- Joins a pipette's piston to its return spring and takes the plunger's push. Heights are from the face on which the spring's upper end bears, at rest.
- Piston: stainless, Ø3.22, upper end at −0.5 mm. A groove, 1 mm wide and Ø2.72, starts 2 mm below that end. Seal drag pulls with about 1.5 N.
- Spring: Ø6.6 inside, Ø7.8 outside; 5.2 N at rest, 7.8 N after the working travel of 15.5 mm.
- Plunger: flat Ø2.95 end, resting at +1.5 mm.
- Seal retainer: a fixed sleeve, its end face Ø4.6 to Ø5.9, at −26 mm. A hand push just past the working travel must reach it, to seat the seal.
- At assembly the part rises, perhaps off-centre on its spring, into a cup with a Ø11.2 mouth at −0.5 mm and a floor at +3.5 mm.
- 50,000 a year; 4 to 40 °C, wiped with alcohol.

One moulding has to hold the piston, centre the spring and reach the retainer.

- **Flange:** Ø8.6 covers the Ø7.8 spring and leaves 1.3 mm a side in the cup's mouth. A 0.6 mm chamfer on the rim helps it in when it stands off-centre.
- **Guide:** Ø6.3 at the flange, 0.15 mm a side inside the spring, tapering to Ø5.9 so the coils slip on. It is 10 mm long, so it meets the retainer after 16 mm: 0.5 mm past the working travel, and never during a stroke.
- **Hole:** a hexagon 3.02 mm across flats, 9.5 mm deep. Its flats are 0.1 mm a side too tight for the piston and close into the groove, while the corners leave room for displaced plastic. Two millimetres of solid material remain between piston and plunger.

Acetal is springy enough to grip the groove. The hole opens along the mould's pull, so no slide is needed.

The part in build123d (millimetres):

```python
"""Piston head, built upright: z = 0 is the face on which the spring bears.

PISTON_Z and HEAD_Z are heights above the lower end of the pipette's shaft; only their difference counts here.
"""

from build123d import *

CRUSH = 0.2  # a pin is this much wider than its hexagonal hole, whose flats yield and close into its groove
PISTON_D, PISTON_L, PISTON_Z = 3.22, 80, 56.5  # the piston's diameter, length and lower end
HEAD_Z, HEAD_D, HEAD_T, GUIDE_D, GUIDE_L = 137, 8.6, 1.5, 6.3, 10
LEAD_IN = 0.6  # on the head's rim and in the retainer's mouth


def crush_hole(d, z, depth):
    """Hexagonal hole for a pin of diameter d, upward from z."""
    with BuildPart() as hole:
        with BuildSketch(Plane.XY.offset(z)):
            RegularPolygon((d - CRUSH) / 2, 6, major_radius=False, rotation=30)
        extrude(amount=depth)
    return hole.part


with BuildPart() as head:
    with BuildSketch(Plane.XZ):
        Polygon((0, -GUIDE_L), (GUIDE_D / 2 - 0.2, -GUIDE_L), (GUIDE_D / 2, 0), (HEAD_D / 2, 0), (HEAD_D / 2, HEAD_T - LEAD_IN),
                (HEAD_D / 2 - LEAD_IN, HEAD_T), (0, HEAD_T), align=None)
    revolve(axis=Axis.Z)
    add(crush_hole(PISTON_D, -GUIDE_L, PISTON_Z + PISTON_L - HEAD_Z + GUIDE_L), mode=Mode.SUBTRACT)

result = head.part
```
